Three posts hold an equipment rail above a robot's forearm, which makes 90 a year. Heights count from the forearm's axis: each post is welded to a mild steel saddle whose top lies at 34.8 mm, and carries an aluminium rail 9.5 mm thick whose underside must lie at 57 mm. The rail is held from above by one countersunk M6 screw, 20 mm long, at each post, and with its camera and the user's device it weighs about 5 kg, shaken by rough ground.

The height follows from the two faces: 57 − 34.8 = 22.2 mm. Mild steel welds to the saddle, and a plain round post can be turned and parted from bar in one go.

I make it 22 mm across. That gives the rail a seat of about 310 mm² at each screw, so it can't rock, and leaves a long weld round the foot.

The M6 thread goes right through, which is easier to tap than a blind hole. The screw reaches 20 − 9.5 = 10.5 mm into it, 1.7 times its diameter. Both outer edges have a 0.5 mm chamfer.

The model, in build123d:

```python
"""Pillar. z = 0 is its foot on the saddle, 34.8 above the forearm's axis."""

from build123d import *

SHEET_3 = 3.04
BOOM = 63.5
RAIL_Z = 57


def outline(corners, plane=Plane.XY):
    """A sketch through corners (u, v) or (u, v, radius)."""
    points = [c[:2] for c in corners]
    if sum(a[0] * b[1] - b[0] * a[1] for a, b in zip(points, points[1:] + points[:1])) < 0:
        points.reverse()
    with BuildSketch(plane) as sketch:
        Polygon(*points, align=None)
        for u, v, radius in (c for c in corners if len(c) == 3):
            fillet(sketch.vertices().sort_by_distance((u, v, 0))[0], radius)
    return sketch.sketch


def half_section(steps):
    """The sketch of a turned piece, through corners (diameter, z) or (diameter, z, chamfer)."""
    corners = [Vector(s[0] / 2, s[1]) for s in steps]
    points = []
    for k, (step, here) in enumerate(zip(steps, corners)):
        neighbours = corners[k - 1], corners[(k + 1) % len(corners)]
        points += [here + (n - here).normalized() * step[2] for n in neighbours] if len(step) == 3 else [here]
    return outline([(p.X, p.Y) for p in points], Plane.XZ)


height = RAIL_Z - BOOM / 2 - SHEET_3
with BuildPart() as part:
    revolve(half_section([(6, 0), (22, 0, 0.5), (22, height, 0.5), (6, height)]), Axis.Z)

result = part.part
```
